A connector box is screwed on a motor housing, metal to metal so that it is earthed. The joint must keep out coolant (IP67). Lengths run from the front end of a recess in the box's foot; widths are from its middle line.

- Recess: 61.1 × 42.4 mm, 1.2 deep
- Housing below, openings for leads, with corners rounded to 2 mm: 20.4 long × 38 wide and 30 × 20, both centred at 17; 24.6 × 31 centred at 47.1; 11.6 × 38 centred at 49.3
- Box above: leads drop through a port 27 across at 17, and a slot 15.6 × 35.6 at 49.3. Both are cast and widen downward, by 1.4 and 0.6 at the recess's floor
- M3 screws: four at 17 ± 13.5, ±13.5 wide; four at 49.3 ± 9, ±19 wide. Their cast holes in the box are 3.4 mm at the top and widen downward, to 4.2 and 3.7 mm at the recess's floor. Water may creep down any of them

Thirty thousand joints a year.

One flat sheet of nitrile rubber, cut on a steel-rule die, seals all the openings at once. It resists oil and coolant.

At 1.5 mm it stands 0.3 out of the recess. The screws squeeze it by a fifth before the metal meets. Its outline is 0.2 smaller than the recess on every side, for easy laying in.

Water can follow the screws, so rubber must part each of them from the openings. The four screws round the port have 3.4 mm holes, with at least 1.6 mm of rubber toward the housing's openings. The box's own holes are 4.2 mm wide there, so it presses on only 1.2 mm of that rubber, which is the narrowest seal in the joint. The other four lie close to the edge, where a hole would leave a strip of 0.3 mm that tears. There the sheet is notched from the side instead, and the two rear notches run out at the corners. About 1.8 mm still separates them from the openings, and the box presses on 1.6 mm of it.

CAD program (FreeCAD, mm):

```python
"""Gasket under the connector box. It parts the screws' holes from the openings; at the four screws round the slot it is notched.

x runs along the length, from 2.2 ahead of the recess's front end; y runs across, from the middle line.
"""

import FreeCAD as App
import Part
from FreeCAD import Vector

CLEARANCE = {3: 3.4, 4: 4.5, 6: 6.6}  # ISO 273 medium
BOX_FRONT = 1.3
BOX_END = 64.2
POWER_Z = 19.2
LID_Z = 51.5
LID_SCREWS = (38, 18)
TOWER_BORE = 27
WELL_W = 35.6
WELL_L = 15.6
GASKET_T = 1.5
GASKET_PLAY = 0.2
FOOT_SEAT_W, FOOT_RIM = 42.4, 0.9
POWER_SCREWS = 27


def grid(dx, dy, x=0, y=0):
    return [(x + i * dx / 2, y + j * dy / 2) for i, j in ((-1, -1), (1, -1), (1, 1), (-1, 1))]


def rounded_plate(x, y, length, width, radius):
    """Plate of the gasket's thickness, centred on (x, y), with rounded corners."""
    plate = Part.makeBox(length, width, GASKET_T, Vector(x - length / 2, y - width / 2, 0))
    corners = [e for e in plate.Edges if e.BoundBox.ZLength > GASKET_T / 2]
    return plate.makeFillet(radius, corners)


def slot(x, length, width):
    """Slot across the sheet, centred on (x, 0), with round ends."""
    r = width / 2
    y = length / 2 - r
    a, b = Vector(x + r, -y, 0), Vector(x + r, y, 0)
    c, d = Vector(x - r, y, 0), Vector(x - r, -y, 0)
    wire = Part.Wire([
        Part.LineSegment(a, b).toShape(),
        Part.Arc(b, Vector(x, length / 2, 0), c).toShape(),
        Part.LineSegment(c, d).toShape(),
        Part.Arc(d, Vector(x, -length / 2, 0), a).toShape(),
    ])
    return Part.Face(wire).extrude(Vector(0, 0, GASKET_T))


TOWER_HOLES = grid(POWER_SCREWS, POWER_SCREWS, POWER_Z)  # (place along the sheet, place across it)
BOX_HOLES = grid(LID_SCREWS[1], LID_SCREWS[0], LID_Z)
BOX_MID = (BOX_FRONT + BOX_END) / 2
BOX_L = BOX_END - BOX_FRONT
FOOT_SEAT_L = BOX_L - 2 * FOOT_RIM

sheet = rounded_plate(BOX_MID, 0, FOOT_SEAT_L - 2 * GASKET_PLAY, FOOT_SEAT_W - 2 * GASKET_PLAY, 1)
sheet = sheet.cut(Part.makeCylinder(TOWER_BORE / 2, GASKET_T, Vector(POWER_Z, 0, 0)))
sheet = sheet.cut(slot(LID_Z, WELL_W, WELL_L))
for z, x in TOWER_HOLES:
    sheet = sheet.cut(Part.makeCylinder(CLEARANCE[3] / 2, GASKET_T, Vector(z, x, 0)))
for z, x in BOX_HOLES:
    length = CLEARANCE[3] * (2 if z > LID_Z else 1)
    sheet = sheet.cut(rounded_plate(
        z + (length - CLEARANCE[3]) / 2, x + CLEARANCE[3] / 2 * x / abs(x),
        length, 2 * CLEARANCE[3], 1.5))

result = sheet.removeSplitter()
Part.show(result)
```
